- Anchors the outer end of a flat spiral spring inside its drum, so that the spring's last turn is held firmly and does not pivot.
- Datum: underside of a steel keeper plate z = 0, drum axis.
- Drum: 47.2 mm bore; ribs in its roof begin at z = 15.1.
- Spring: strip 1.1 mm thick, from z = 0.8 to 14.8. It runs between the drum wall and this part and hooks round one end of it; the hook has 3.2 mm of room inside. The next coil inwards reaches radius 19.1 mm.
- Keeper plate: 0.8 mm thick, steel. This part is to be fixed in its edge for good.
- An M4 screw from outside, at z = 7.3, draws part and strip against the drum.
- Load: 3.15 N·m at the drum wall, about 135 N along the strip, over 500,000 strokes.
- 5,000 a year.

To hold the strip without a pivot, the part must press it flat against the drum over a good length. So it is an arc of 50°, with its outer radius at 23.6 − 1.1 = 22.5 mm, and it follows the wall exactly.

The thickness is 3 mm. That fits the spring's hook with 0.2 mm of play, keeps 0.4 mm from the next coil, and gives the M4 screw about four threads. The screw needs no nut inside, where no tool could reach.

The height is 15 mm. It starts level with the keeper plate's underside, so the plate's full thickness can be welded to it, and it covers the whole width of the strip.

The form is a plain curved bar, so I bend it from flat S355, which welds well to the plate, then crop, drill and tap it. Tumbling rounds the edge over which the strip leaves; a sharp edge there would start a crack.

CAD program (build123d, mm):

```python
"""Spring shoe. The spring's outer end hooks round it, and the anchor screw draws both against the drum, so that the whole strip bends evenly"""

from build123d import *

DRUM_BORE_R = 23.6
ANCHOR_D = 4
ANCHOR_Z = 30.8
STRIP_T = 1.1
SHOE_ANGLE = 50
SHOE_T = 3.0
SHOE_W = 15.0
KEEPER_Z = 23.5
SHOE_R = DRUM_BORE_R - STRIP_T - SHOE_T / 2

with BuildPart() as shoe:
    with BuildSketch(Plane.XZ.rotated((0, 0, -SHOE_ANGLE / 2))):
        with Locations((SHOE_R, SHOE_W / 2)):
            Rectangle(SHOE_T, SHOE_W)
    revolve(axis=Axis.Z, revolution_arc=SHOE_ANGLE)
    with Locations(Plane((SHOE_R, 0, ANCHOR_Z - KEEPER_Z), z_dir=(1, 0, 0))):
        Hole(ANCHOR_D / 2, SHOE_T)

result = shoe.part
```
